Last gear and output shaft of a hobby servo: 0.64 N·m at stall, 0.2 N·m in work, over 180°. Heights are in mm from the lower end of the driving pinion.

- Pinion: 10 teeth, module 0.55, 25°, shift +0.2, 11.0 from this axis, height 0 to 6.4. Above it a wheel of 7.56 radius overlaps this gear from 6.4.
- Lower ball bearing, 5×8×2.5, from 0.1; its bore sits on a fixed boss.
- Upper ball bearing, 6×10×2.5, from 9.7; its outside is fixed.
- Angle sensor's shaft: Ø3 with flats 2 apart, from 2.4 to 5.9, to be driven without play. At mid-travel one flat faces the pinion and the other faces away.
- Fixed stop ribs: from radius 5.2 outward, above 6.3, set for a 3 wide stop at 95° each way from mid-travel, where it points away from the pinion.
- Horn: 25-tooth, 5.9 spline from 13.5 to 17.7, with a 3 mm thread-forming screw.

Ratio 3 : 1. Greased, up to 65 °C. 300,000 a year.

One acetal moulding joins wheel, stop, journal and spline, so no joint has to pass the stall torque. Acetal runs well on greased teeth and takes the horn screw's thread.

The wheel has 30 teeth and a 5.8 mm face, which leaves 0.6 mm under the overlapping wheel. At stall its teeth carry 0.64 / 0.00825 = 78 N. A groove 2.8 mm deep cores out the thick middle. The lug bridges this groove, 3 mm wide and out to 7.2 mm, so it is rooted below the wheel's top.

The lower bearing presses into a 7.96 mm recess. The upper one slides on a 5.97 mm journal, so closing the case can't clamp the balls. Four crush ribs pinch the sensor's flats by 0.1 mm.

The horn's hole is 2.5 mm across and 8 mm deep. Round it the spline's 5.5 mm root sees about 20 MPa in torsion: 640 N·mm over 31 mm³.

CAD program (FreeCAD, mm):

```python
"""Output gear. Last wheel, stop lug, journal and spline in one piece."""

import FreeCAD as App
import Part
from FreeCAD import Vector
from math import atan, cos, hypot, pi, radians, sin, sqrt, tan

DRAFT, SHOW_DRAFT = 0.5, 2
EDGE_R = 0.2
ROOF = 1
LEAD_IN = 0.3
INSIDE_R = 0.3
FIT = 0.03
GRIP = 0.04
PLAY, END_PLAY, FLOAT = 0.1, 0.1, 0.2  # round other moulded fits, at each face of a gear, and behind what a cover shuts in
CRUSH, BEAD_R = 0.1, 0.3  # interference across the potentiometer's crush ribs, and their radius
FACE_GAP = 0.6
STAGES = [(0.25, 20, 10, 60, 0.4, 0.2), (0.3, 25, 11, 52, 0.25, 0.2), (0.45, 25, 10, 32, 0.2, 0.1), (0.55, 25, 10, 30, 0.2, 0.1)]
FLANK_DEPTH, PINION_THINNING = 1.8, 0.03  # in modules, as shift and backlash are; the wheel gives the rest of the backlash
LEAST_ROLL = 0.08  # a pinion's flank begins this far along its involute, in radians, just under the first contact
GEAR1_FACE = 1
GEAR2_FACE = 1.7
OUTPUT_FACE = 5.8
GEAR1_Z = 23
GEAR2_Z = GEAR1_Z + GEAR1_FACE + FACE_GAP
OUTPUT_Z = GEAR2_Z + GEAR2_FACE + FACE_GAP
OUTPUT_GROOVE = (3.6, 6.1, 2.8)
UPPER_BEARING, UPPER_BEARING_Z = (6, 10, 2.5), 36.6
LOWER_BEARING, LOWER_BEARING_Z = (5, 8, 2.5), OUTPUT_Z + END_PLAY
RING_RELIEF = 0.2
SPLINE_TEETH, SPLINE_D, SPLINE_ROOT_D, SPLINE_Z, SPLINE_TIP, SPLINE_CHAMFER = 25, 5.9, 5.5, 40.4, 44.6, 0.6
HORN_HOLE_D = 2.5
HORN_HOLE_DEPTH = 8
HUB_D = 6.5
LUG_W = 3
LUG_R = 7.2
LUG_H = 3.2
POT_SHAFT_D = 3
POT_FLATS = 2
POT_SHAFT_TOP = 32.8
POT_GRIP_L = 1.6
POT_GRIP_PITCH = 1.4


def lean(height, angle=DRAFT):
    """How far a drafted wall leans over its height."""
    return height * tan(radians(angle))


def polar(radius, angle, z=0):
    return Vector(radius * cos(angle), radius * sin(angle), z)


def polygon(points):
    """A closed wire through the points."""
    return Part.makePolygon(points + [points[0]])


def turned(profile):
    """A solid of revolution about the Z axis, from (radius, z) points."""
    face = Part.Face(polygon([Vector(r, 0, z) for r, z in profile]))
    return face.revolve(Vector(0, 0, 0), Vector(0, 0, 1), 360)


def involute_gear(module, pressure_angle, teeth, shift, thinning, first_tooth):
    """A spur gear's outline; each root is one full round, tangent to both flanks. One tooth points along first_tooth (degrees)."""
    alpha, pitch = radians(pressure_angle), 2 * pi / teeth
    base, tip = module * teeth / 2 * cos(alpha), module * (teeth / 2 + 1 + shift)
    at_base = (pi / 2 + 2 * shift * tan(alpha) - thinning) / teeth + tan(alpha) - alpha
    first, last = (sqrt(max((r / base) ** 2 - 1, LEAST_ROLL ** 2)) for r in (tip - FLANK_DEPTH * module, tip))
    rolls = [sqrt(first ** 2 + (last ** 2 - first ** 2) * share) for share in (0, 0.08, 0.25, 0.6, 1)]
    flank = [(base * hypot(1, roll), at_base - roll + atan(roll)) for roll in rolls]
    foot = flank[0][0]
    gap = pitch / 2 - flank[0][1]
    root = foot * (cos(gap) - sin(gap) * tan((pi / 2 - gap - atan(first)) / 2))
    edges = []
    for k in range(teeth):
        middle = radians(first_tooth) + k * pitch
        rising = [polar(r, middle - half) for r, half in flank]
        falling = [polar(r, middle + half) for r, half in reversed(flank)]
        rising_curve, falling_curve = Part.BSplineCurve(), Part.BSplineCurve()
        rising_curve.interpolate(rising)
        falling_curve.interpolate(falling)
        edges += [
            rising_curve.toShape(),
            Part.LineSegment(rising[-1], falling[0]).toShape(),
            falling_curve.toShape(),
            Part.Arc(falling[-1], polar(root, middle + pitch / 2), polar(foot, middle + pitch / 2 + gap)).toShape(),
        ]
    return Part.Face(Part.Wire(edges))


def wheel_of(stage):
    """A gap lies on the X axis at both sides."""
    module, pressure_angle, _, teeth, shift, backlash = STAGES[stage]
    return involute_gear(module, pressure_angle, teeth, -shift, backlash - PINION_THINNING, 180 / teeth)


def flatted(diameter, across, height, taper=0):
    """The potentiometer shaft's section, with two flats."""
    r, x, inset = diameter / 2, across / 2, lean(height, taper)
    body = Part.makeCone(r, r - inset, height) if taper else Part.makeCylinder(r, height)
    flats = Part.Face(polygon([
        Vector(-x, -diameter, 0),
        Vector(x, -diameter, 0),
        Vector(x - inset, -diameter, height),
        Vector(inset - x, -diameter, height),
    ])).extrude(Vector(0, 2 * diameter, 0))
    return body.common(flats)


def seat(diameter, depth, lead_in=LEAD_IN):
    """The tool for a round seat with a lead-in; its mouth is at z = 0 and it runs along +Z."""
    r = diameter / 2
    return turned([(0, 0), (r + lead_in, 0), (r, lead_in), (r, depth), (0, depth)])


hub_top, spline_z, tip = UPPER_BEARING_Z - FLOAT - OUTPUT_Z, SPLINE_Z - OUTPUT_Z, SPLINE_TIP - OUTPUT_Z
journal_r, journal_top = (UPPER_BEARING[0] - FIT) / 2, UPPER_BEARING_Z + UPPER_BEARING[2] - OUTPUT_Z
recess = LOWER_BEARING_Z + LOWER_BEARING[2] - OUTPUT_Z
inner, outer, depth = OUTPUT_GROOVE

# Splined end with its chamfer
step, flank_r = pi / SPLINE_TEETH, (SPLINE_D + SPLINE_ROOT_D) / 4
arcs = []
for k, diameter in enumerate([SPLINE_D, SPLINE_ROOT_D] * SPLINE_TEETH):
    arcs.append(Part.Arc(
        polar(flank_r, (k - 0.5) * step, spline_z),
        polar(diameter / 2, k * step, spline_z),
        polar(flank_r, (k + 0.5) * step, spline_z),
    ).toShape())
spline = Part.Face(Part.Wire(arcs)).extrude(Vector(0, 0, tip - spline_z))
end_r = SPLINE_D / 2 - SPLINE_CHAMFER
spline = spline.common(Part.makeCone(end_r + tip, end_r, tip))

# Wheel, cored out from above
wheel = wheel_of(3).extrude(Vector(0, 0, OUTPUT_FACE))
floor = OUTPUT_FACE - depth
groove = turned([(inner, OUTPUT_FACE), (LOWER_BEARING[1] / 2 + ROOF, floor), (outer - lean(depth, SHOW_DRAFT), floor), (outer, OUTPUT_FACE)])
floor_edges = [e for e in groove.Edges if isinstance(e.Curve, Part.Circle) and abs(e.CenterOfMass.z - floor) < 1e-4]
groove = groove.makeFillet(INSIDE_R, floor_edges)
wheel = wheel.cut(groove)

# Hub and plain journal; the upper bearing slides on with end float, so that the case screws can't clamp the balls
hub = turned([(0, OUTPUT_FACE), (HUB_D / 2, OUTPUT_FACE), (HUB_D / 2 - lean(hub_top - OUTPUT_FACE), hub_top), (journal_r, hub_top),
              (journal_r, journal_top), (journal_r - lean(spline_z - journal_top, 2 * DRAFT), spline_z), (0, spline_z)])

# Stop lug, which bridges the groove
sections = []
for height in (0, depth + LUG_H):
    inset = lean(height)
    x_min, x_max = -LUG_R + inset, -HUB_D / 4 - inset
    y, z = LUG_W / 2 + lean(depth) - inset, floor + height
    sections.append(polygon([Vector(x_min, -y, z), Vector(x_max, -y, z), Vector(x_max, y, z), Vector(x_min, y, z)]))
lug = Part.makeLoft(sections, True, True)

gear = wheel.multiFuse([hub, spline, lug]).removeSplitter()

# Recess that the lower bearing is pressed into, relieved for its inner ring
gear = gear.cut(seat(LOWER_BEARING[1] - GRIP, recess))
gear = gear.cut(Part.makeCylinder(HUB_D / 2, recess + RING_RELIEF))

# Slot for the potentiometer's shaft; four crush ribs on the flats leave no play in the feedback
slot_z, slot_top = recess + RING_RELIEF, POT_SHAFT_TOP + LEAD_IN - OUTPUT_Z
slot = flatted(POT_SHAFT_D + PLAY, POT_FLATS + PLAY, slot_top - slot_z)
slot_mouth = flatted(POT_SHAFT_D + PLAY + 2 * LEAD_IN, POT_FLATS + PLAY + 2 * LEAD_IN, LEAD_IN, taper=40)
for tool in (slot, slot_mouth):
    gear = gear.cut(tool.translated(Vector(0, 0, slot_z)))
ribs = []
for y in (-POT_GRIP_PITCH / 2, POT_GRIP_PITCH / 2):
    rib = Part.makeCylinder(BEAD_R, POT_GRIP_L, Vector((POT_FLATS - CRUSH) / 2 + BEAD_R, y, slot_top - POT_GRIP_L))
    ribs += [rib, rib.rotated(Vector(0, 0, 0), Vector(0, 0, 1), 180)]
gear = gear.multiFuse(ribs).removeSplitter()

# Hole for the horn's screw
horn_hole = seat(HORN_HOLE_D, HORN_HOLE_DEPTH, EDGE_R)
horn_hole.Placement = App.Placement(Vector(0, 0, tip), App.Rotation(Vector(1, 0, 0), 180))
gear = gear.cut(horn_hole)

result = gear
Part.show(result)
```
